On top of a robot vehicle's nose, a removable panel carries a battery meter, two aerials and the camera's cable entry, and closes a 41 x 90 mm opening. From the opening's centre, M3 nuts lie at (±22.5, ±51.5) mm, and a camera foot covers the corner from x = 17 and y = 32.5 mm outward. The meter snaps into a 26 x 45.5 mm cut-out and has a 29 x 48 mm bezel; each aerial has an M6 stud, a 12 mm base and a 10 mm nut; the cable grommet needs a 14 mm hole and has a 19 mm flange. It is handled often and gets wet, and 300 are made a year.

Everything behind the panel has to drop through the opening, so I group the units inside 41 x 90 mm. The meter sits at (0, 16), where its bezel stays 2.5 mm clear of the camera foot. The grommet is at (-8.5, -28) and the aerials at x = 14, 18 mm apart, which leaves 6 mm between their bases.

The plate is 54 x 112 mm with 4 mm corners, enough to cover the opening and the nuts. I use 1.5 mm stainless 304, laser cut from brushed sheet. It needs no paint that handling would wear through. Laser cutting alone would leave the outline sharp where hands take hold of it, so it has a 0.2 mm edge break all round, on both faces.

The four screw holes are countersunk for M3 heads, so three screws lie flush; the fourth hole lies under the camera foot and takes its screw. The countersink takes 1 mm of the sheet and leaves 0.5 mm under the head. These holes are drilled in a jig after cutting.

The model, in OpenSCAD:

```openscad
// Meter plate.

$fn = 96;

SHEET = 1.5;  // the plate's thickness
EDGE_BREAK = 0.2;  // round the outline, where hands take hold
CLEAR_M6 = 6.6;
SUNK_HOLE = 4.8;
SUNK_D = 6.8;
PANEL_L = 54;
PANEL_W = 112;
PANEL_R = 4;
PANEL_INSET = 4.5;
PANEL_SCREWS = [for (i = [-1, 1], j = [-1, 1]) [i * (PANEL_L / 2 - PANEL_INSET), j * (PANEL_W / 2 - PANEL_INSET)]];
METER_AT = [0, 16];
GROMMET_AT = [-8.5, -28];
ANTENNAS_AT = [[14, -19.5], [14, -37.5]];
METER_CUT = [26, 45.5];
GROMMET_HOLE = 14;
eps = 0.01;

// For M3 screws in sheet, going down from each place.
module countersink(places) {
    for (at = places)
        translate(at) {
            translate([0, 0, -2 * SHEET])
                cylinder(h = 2 * SHEET + eps, d = SUNK_HOLE);
            // 90 degree head
            translate([0, 0, -SUNK_D / 2])
                cylinder(h = SUNK_D / 2 + eps, r1 = 0, r2 = SUNK_D / 2 + eps);
        }
}

// Rounded plate with both rims chamfered.
module plate() {
    hull()
        for (x = [-1, 1], y = [-1, 1])
            translate([x * (PANEL_L / 2 - PANEL_R), y * (PANEL_W / 2 - PANEL_R), 0]) {
                cylinder(h = SHEET, r = PANEL_R - EDGE_BREAK);
                translate([0, 0, EDGE_BREAK])
                    cylinder(h = SHEET - 2 * EDGE_BREAK, r = PANEL_R);
            }
}

module openings() {
    translate(GROMMET_AT)
        circle(d = GROMMET_HOLE);
    for (at = ANTENNAS_AT)
        translate(at)
            circle(d = CLEAR_M6);
    translate(METER_AT)
        square(METER_CUT, center = true);
}

difference() {
    plate();
    translate([0, 0, -eps])
        linear_extrude(SHEET + 2 * eps)
            openings();
    countersink([for (p = PANEL_SCREWS) [p[0], p[1], SHEET]]);
}
```
